This part carries the lamp and circuit board of an optical shaft encoder, around a turning disc, at up to 100 °C. Z = 0 is the mounting plane; the shaft axis is the centre.

- Below, past a 0.5 mm plate: 2 mm locating holes at x = 19.3 and -18.3, usable 2 deep; M2.5 threads at x = ±23.5.
- Board: underside at z = 12.3; locating holes of 1.5 mm at x = 18.3 and 2.2 mm at x = -18.3; four 2.2 mm thread-forming screws at radius 19, on the diagonals.
- Lamp: 4.7 mm can at (0, -13) pointing up, 4.8 tall in all; its 5.5 mm rim stops at z = 3.5. Two wires leave toward -Y.
- Disc: 31 mm, underside at z = 9. Its 10 mm hub has a 17 mm flange from z = 7.8.
- Room: 54.4 mm along X.
- Neither joint may go together the wrong way round.
- 100,000 a year.

Lamp and sensor must stay in line when hot, so I mould it in PPS with 40% glass, which creeps and shrinks little. Everything draws along Z, with 1 degree of draft on walls and posts.

A round cup, 41 mm across with 1.6 mm walls, has its deck at z = 7. That leaves 0.8 mm under the hub's flange. The lamp's rim stops on a sleeve below the deck, its can ends 1 mm short of the disc, and a slot at the foot of the wall lets the wires out.

Four posts rise past the disc to z = 12.3, with 1.8 mm pilot holes. Two more carry the board's pegs. All the posts stand 1 mm clear of the disc.

The lower pegs sit at unequal distances and the upper ones have unequal diameters, so each joint fits one way. One peg of each pair is flattened to 1.6 mm along X, so shrinkage can't make the pair bind.

CAD program (CadQuery, mm):

```python
"""Encoder base."""

from math import cos, radians, sin
import cadquery as cq

BRACKET_END = 56.5
M25_CLEAR = 2.9
LEAD_IN = 0.3
SHIELD_T = 0.5
BASE_Z = BRACKET_END + SHIELD_T
BASE_D = 41
BASE_WALL = 1.6
DECK_H = 7
DECK_OPENING_D = 12
FOOT_R = 23.5
FOOT_W = 7
PEGS = [(19.3, 0), (-18.3, 0)]  # unequal, so that the base fits one way
PEG_D = 2
PEG_FLATS = 1.6  # on one peg of each pair, so that the base may shrink
PEG_L = 2.5
POST_R = 19
POST_D = 4.6
POST_H = 12.3
BOARD_PEGS = {(18.3, 0): 1.5, (-18.3, 0): 2.2}  # place and diameter; they locate the board, one way only
BOARD_PEG_POST_D = 3.6
BOARD_PEG_L = 1.8
PILOT_HOLE = 1.8  # for 2.2 mm thread-forming screws
MOULD_DRAFT = 1
MOULD_FILLET = 0.5
TRACK_R = 13
LAMP = (4.7, 5.5, 4.8)  # TO-46 can: diameter, rim, height
LAMP_RIM_T = 0.3
LAMP_Z = 60.2
LAMP_SLEEVE_D = 7.4
LAMP_SLOT = (4.5, 2.4)  # way out for the lamp's wires
GLUE_PLAY = 0.04


def turned(point, angle):
    """A point of a sketch, turned about the origin."""
    c, s = cos(radians(angle)), sin(radians(angle))
    return (point[0] * c - point[1] * s, point[0] * s + point[1] * c, *point[2:])


def pattern(radius, count, start=0):
    return [turned((radius, 0), start + 360 * k / count) for k in range(count)]


FEET = pattern(FOOT_R, 2)
POSTS = pattern(POST_R, 4, 45)


def base_hollow():
    """The room under the deck of the encoder base, with the lamp's seat and the slot for its wires."""
    under, seat = DECK_H - BASE_WALL, LAMP_Z + LAMP_RIM_T - BASE_Z
    outline = (
        cq.Sketch()
        .circle(BASE_D / 2 - BASE_WALL)
        .push(POSTS)
        .circle(POST_D / 2, mode="s")
        .reset()
        .push(PEGS)
        .circle(PEG_D / 2 + 0.6, mode="s")
        .reset()
        .clean()
    )
    sleeve = cq.Solid.makeCone(
        LAMP_SLEEVE_D / 2, LAMP_SLEEVE_D / 2 + 0.05, under - seat, cq.Vector(0, -TRACK_R, seat), cq.Vector(0, 0, 1)
    )
    slot = (
        cq.Workplane("XY")
        .center(0, -BASE_D / 2)
        .rect(LAMP_SLOT[0], 5)
        .extrude(LAMP_SLOT[1], taper=3 * MOULD_DRAFT)
    )
    return (
        cq.Workplane("XY")
        .placeSketch(outline)
        .extrude(under, taper=MOULD_DRAFT)
        .faces(">Z")
        .edges()
        .fillet(MOULD_FILLET)
        .cut(cq.Workplane(obj=sleeve))
        .union(slot)
    )


foot = cq.Sketch().rect(2 * FOOT_R + FOOT_W, FOOT_W).vertices().fillet(2).reset()

base = (
    cq.Workplane("XY")
    .circle(BASE_D / 2)
    .extrude(DECK_H, taper=MOULD_DRAFT)
    .union(cq.Workplane("XY").placeSketch(foot).extrude(BASE_WALL, taper=MOULD_DRAFT))
    .union(cq.Workplane("XY").pushPoints(POSTS).circle(POST_D / 2 + 0.2).extrude(POST_H, taper=MOULD_DRAFT))
    .cut(base_hollow())
    .union(
        cq.Workplane("XY", origin=(0, 0, DECK_H))
        .pushPoints(list(BOARD_PEGS))
        .circle(BOARD_PEG_POST_D / 2)
        .extrude(POST_H - DECK_H, taper=MOULD_DRAFT)
    )
)
for (x, y), d in BOARD_PEGS.items():
    base = base.union(cq.Workplane("XY", origin=(x, y, POST_H)).circle(d / 2 - 0.02).extrude(BOARD_PEG_L))
base = (
    base.faces(">Z")
    .edges()
    .chamfer(LEAD_IN)
    .cut(
        cq.Workplane("XY", origin=(*max(BOARD_PEGS, key=BOARD_PEGS.get), POST_H))
        .rarray(PEG_FLATS + PEG_D, 1, 2, 1)
        .rect(PEG_D, BOARD_PEG_POST_D)
        .extrude(BOARD_PEG_L)
    )
    .union(cq.Workplane("XY").pushPoints(PEGS).circle(PEG_D / 2 - 0.03).extrude(-PEG_L))
    .faces("<Z")
    .edges()
    .chamfer(LEAD_IN)
    .cut(
        cq.Workplane("XY", origin=(*PEGS[1], 0))
        .rarray(PEG_FLATS + PEG_D, 1, 2, 1)
        .rect(PEG_D, PEG_D)
        .extrude(-PEG_L)
    )
)
base = (
    base.copyWorkplane(cq.Workplane("XY", origin=(0, 0, POST_H)))
    .pushPoints([(0, 0)])
    .hole(DECK_OPENING_D)
    .pushPoints([(0, -TRACK_R)])
    .hole(LAMP[0] + GLUE_PLAY)
    .pushPoints(FEET)
    .hole(M25_CLEAR)
    .pushPoints(POSTS)
    .hole(PILOT_HOLE)
)

result = base
```
